- Carries the flux of the middle coil between the two yokes of a three-phase transformer core.
- Datum: the leg's centre, z upward.
- Yokes: 110 mm high, inner edges at z = ±240. Each has a 90° V-notch, 110 mm wide at its mouth, with its point nominally at z = ±295. The yokes will be stacked to follow this part's joint pattern.
- Coil tube round the leg: bore 173 mm front to rear, 113 mm side to side. Keep at least 8 mm free at front and rear for packing; the sides are a sliding fit over a 0.5 mm binding.
- Duty: 6.32 V a turn at 60 Hz, at most 1.5 T, with low loss and little magnetising current.
- 400 a year.

Flux sets the section. A stack 110 mm wide and 152 mm deep has about 160 cm² of steel net of coating, so it runs at 6.32 / (4.44 × 60 × 0.0160) = 1.48 T. The depth leaves 10 mm for packing at front and rear after the binding.

The strips are 0.3 mm grain-oriented steel, with the grain along the leg, sheared, mitred and stacked. Each is 590 mm from point to point. The 45° ends fit the V-notches, so flux turns into the yoke with little travel across the grain.

If every joint lay at one height, all the flux would have to cross the same gap. The strips are therefore shifted along the leg in five positions, 3 mm apart, and the pattern repeats 50 times through the stack. Neighbouring packets overlap each joint.

Each packet is only two strips, 152 / 250 = 0.6 mm, so every strip lies against a neighbouring packet. If the pattern repeated only four times, a packet would be 152 / 20 = 7.6 mm, about 25 strips, and flux from its middle would have to cross some 12 strips and their coatings within a 3 mm overlap. Much of it would jump the gap instead, which raises the loss and the magnetising current. The yokes take the same step of two strips.

CAD program (CadQuery, mm):

```python
"""Centre leg."""

import cadquery as cq

LEG = 110
STACK = 152
WINDOW = 480
LAP_STEP, LAP_STEPS, LAP_BOOKS = 3, 5, 50  # two strips a step
PACKET = STACK / (LAP_STEPS * LAP_BOOKS)


def core_stack(outline):
    """Strips of 0.3 mm stacked along x; outline gives a strip's corners for each step of the lapped joints."""
    shifts = [LAP_STEP * (k - LAP_STEPS // 2) for k in range(LAP_STEPS)] * LAP_BOOKS
    part = cq.Workplane("YZ")
    for k, shift in enumerate(shifts):
        packet = (
            cq.Workplane("YZ")
            .workplane(offset=k * PACKET - STACK / 2)
            .polyline(outline(shift))
            .close()
            .extrude(PACKET)
        )
        part = part.add(packet)
    return part.combine()  # all packets in one go


def leg_stack(corners):
    return core_stack(lambda shift: [(y, z + shift) for y, z in corners])


side, end = LEG / 2, WINDOW / 2

result = leg_stack([(-side, -end), (0, -end - side), (side, -end), (side, end), (0, end + side), (-side, end)])
```
